This part shuts the tail of a sewer crawler and takes the winch's pull. Datum: centre line x = 0, ground z = 0, housing end face y = 0, rearward negative.

- Housing: opening 62 wide, z 62 to 143, corners R10.5. Outline 83.4 wide from z 50 to 139 (84 below z 68), then sloping to 48 wide at z 154. M4 threads at x ±38 (z 68, 100, 132) and x ±12 (z 55, 150).
- Two M5 eye bolts, 7 mm thread, at (±30, 120): 750 N each, astern.
- Connector block behind, held by M4 screws at (±13, 66) and (±13, 140). Its 14.5 mm cable way is at (−7, 81); round it, an O-ring of 17 mm bore in the block's front face seals against this part.
- A turning 10 mm air pipe passes at (0, 122). Half of a 6 mm long guide ring, 13.4 across, sits in this part, with a 2 mm O-ring ahead of it.
- A hood above takes one M4 screw at y −6.

Gas at up to 0.5 bar inside, sewage outside. 25 a year.

The plate must hold 1.5 kN and stay gas-tight, in sewage. Stainless 304, milled from plate, resists sewage and holds strong threads, though stainless screws can gall in it if they go in dry.

It is 16 mm thick because the eyes and block screws stand over the opening, where a through hole would leak. The M5 holes are blind: with the drill's point they end about 10.6 mm deep and leave 5 mm of wall. Each eye puts 750 / 14.2 = 53 MPa in its thread.

The outline follows the housing, but stays 83.4 wide down to the bottom. Ten 4.5 mm holes match its threads. Round the opening runs a groove 2.7 wide and 1.5 deep, which squeezes a 2 mm cord by a quarter.

The pipe's way is 10.5 mm, with a 1.5 mm lead-in at the front. From behind, a 13.4 mm bore goes 5.7 deep: 3 for half the guide ring and 2.7 for the O-ring. The cable way is 14.5, like the block's, and the hood's M4 thread enters the top edge.

The model, in build123d:

```python
"""Rear plate. Takes the pull of the tow eyes; its sealing face is y = 0."""

from math import hypot, radians, tan
from build123d import *

AHEAD = (0, 1, 0)
ASTERN = (0, -1, 0)
SIDES = (-1, 1)
G18, G12 = 9.73, 20.95  # pipe threads G1/8 and G1/2, ISO 228
PITCH = {3: 0.5, 4: 0.7, 5: 0.8, 6: 1, 8: 1.25, 10: 1.5, 12: 1, 16: 1.5, 25: 1.5, 30: 1.5, G18: 0.907, G12: 1.814}
CLEAR = {3: 3.4, 4: 4.5, 5: 5.5, 6: 6.6, 8: 9}
DRILL_POINT = 140
CORD_GROOVE = 2.7
CORD_DEPTH = 1.5
CORD_LAND = 1.3
TAIL_END = -86
HOOD_SEAT = 42
BELLY_Z = 50
TAIL_Z = 154
ROLL_Z = 122
HOOD_PLAY = 0.3  # on each side of the tail and the rear plate, for the scatter of the hood's bends
TAIL_SHOULDER = ((HOOD_SEAT - HOOD_PLAY, 139), (24, TAIL_Z))
BAY_X = 31
BAY_Z = (62, 143)
BAY_R = 10.5
REAR_T, CORE_WAY = 16, 14.5
PIPE_WAY = 10.5
PIPE_GLAND = 13.4
LANTERN_L = 6
REAR_SCREWS = [(s * x, z) for s in SIDES for x, z in ((38, 68), (38, 100), (38, 132), (12, 150), (12, 55))]
SOCKET_AT = (-7, 81)
UNION_SCREWS = [(s * 13, z) for s in SIDES for z in (66, 140)]
TOW_EYES = [(s * 30, 120) for s in SIDES]  # their rings turn clear of the union block and the hood
HOOD_SCREWS = (-54, -92)


def spots(way, points):
    """Places on a face that looks along way."""
    return [Plane(origin=point, z_dir=way).location for point in points]


def section(*corners):
    """Half of a turned piece through the corners (diameter, z); a third number chamfers that corner."""
    points = []
    for before, corner, after in zip(corners[-1:] + corners, corners, corners[1:] + corners[:1]):
        here = Vector(corner[0] / 2, 0, corner[1])
        if len(corner) == 2:
            points.append(here)
        else:
            points += [here + (Vector(other[0] / 2, 0, other[1]) - here).normalized() * corner[2] for other in (before, after)]
    return Face(Wire.make_polygon(points))


def outline(plane, *corners):
    """A polygon on the plane through the corners (u, v); a third number rounds that corner."""
    face = Face(Wire.make_polygon([corner[:2] for corner in corners]))
    for u, v, radius in (corner for corner in corners if len(corner) == 3):
        face = face.fillet_2d(radius, [min(face.vertices(), key=lambda vertex: hypot(vertex.X - u, vertex.Y - v))])
    return plane * (face if face.normal_at().Z > 0 else -face)


def window(plane, half, span, radius, grow=0):
    """A rounded rectangle on the plane, centred across and running over span."""
    x, low, high, r = half + grow, span[0] - grow, span[1] + grow, radius + grow
    return outline(plane, (-x, low, r), (x, low, r), (x, high, r), (-x, high, r))


def across(y):
    """The plane (x, z) at y; it looks astern."""
    return Plane.XZ.offset(-y)


def tap_drill(d, pitch=None):
    return round(d - (pitch or PITCH[d]), 1)


def drilled(d, depth, *mouth):
    """A blind hole that ends in the drill's point."""
    point = d / 2 / tan(radians(DRILL_POINT / 2))
    add(Solid.revolve(section((0, 0), *(mouth or [(d, 0)]), (d, -depth), (0, -depth - point)), 360, Axis.Z), mode=Mode.SUBTRACT)


def tapped(d, depth, pitch=None):
    """A blind thread, drilled two pitches deeper."""
    core = tap_drill(d, pitch)
    drilled(core, depth + 2 * (pitch or PITCH[d]), (d, 0), (d, -depth), (core, -depth))


def bored(d, depth, lead=0):
    """A hole with a flat floor, and a lead-in at its mouth."""
    mouth = [(d + 2 * lead, 0), (d, -lead)] if lead else [(d, 0)]
    add(Solid.revolve(section((0, 0), *mouth, (d, -depth), (0, -depth)), 360, Axis.Z), mode=Mode.SUBTRACT)


def cord_groove(plane, *room):
    """The groove of a cover's seal, round a room."""
    band = window(plane, *room, CORD_LAND + CORD_GROOVE).cut(window(plane, *room, CORD_LAND))
    extrude(band, amount=CORD_DEPTH, dir=plane.z_dir, mode=Mode.SUBTRACT)


def tail_outline(plane, *foot):
    """The tail's section, through the corners of its foot and its shoulder."""
    half = [*foot, *TAIL_SHOULDER]
    return outline(plane, *half, *[(-x, z) for x, z in half[::-1]])


BAY = (BAY_X, BAY_Z, BAY_R)
GLAND_DEPTH = CORD_GROOVE + LANTERN_L / 2

with BuildPart() as plate:
    extrude(tail_outline(across(0), (HOOD_SEAT - HOOD_PLAY, BELLY_Z)), amount=REAR_T)
    cord_groove(across(0), *BAY)
    with Locations(spots(ASTERN, [(x, -REAR_T, z) for x, z in REAR_SCREWS])):
        bored(CLEAR[4], REAR_T)
    with Locations(spots(ASTERN, [(x, -REAR_T, z) for x, z in UNION_SCREWS])):
        tapped(4, 7.5)
    with Locations(spots(ASTERN, [(x, -REAR_T, z) for x, z in TOW_EYES])):
        tapped(5, 8.2)
    with Locations((0, HOOD_SCREWS[1] - TAIL_END, TAIL_Z)):
        tapped(4, 6.2)
    with Locations(spots(AHEAD, [(0, 0, ROLL_Z)])):
        bored(PIPE_WAY, REAR_T, 1.5)  # for the air pipe
    with Locations(spots(ASTERN, [(0, -REAR_T, ROLL_Z)])):
        bored(PIPE_GLAND, GLAND_DEPTH)  # its second O-ring keeps the housing shut
    with Locations(spots(ASTERN, [(SOCKET_AT[0], -REAR_T, SOCKET_AT[1])])):
        bored(CORE_WAY, REAR_T)  # for the tether's cores

result = plate.part
```
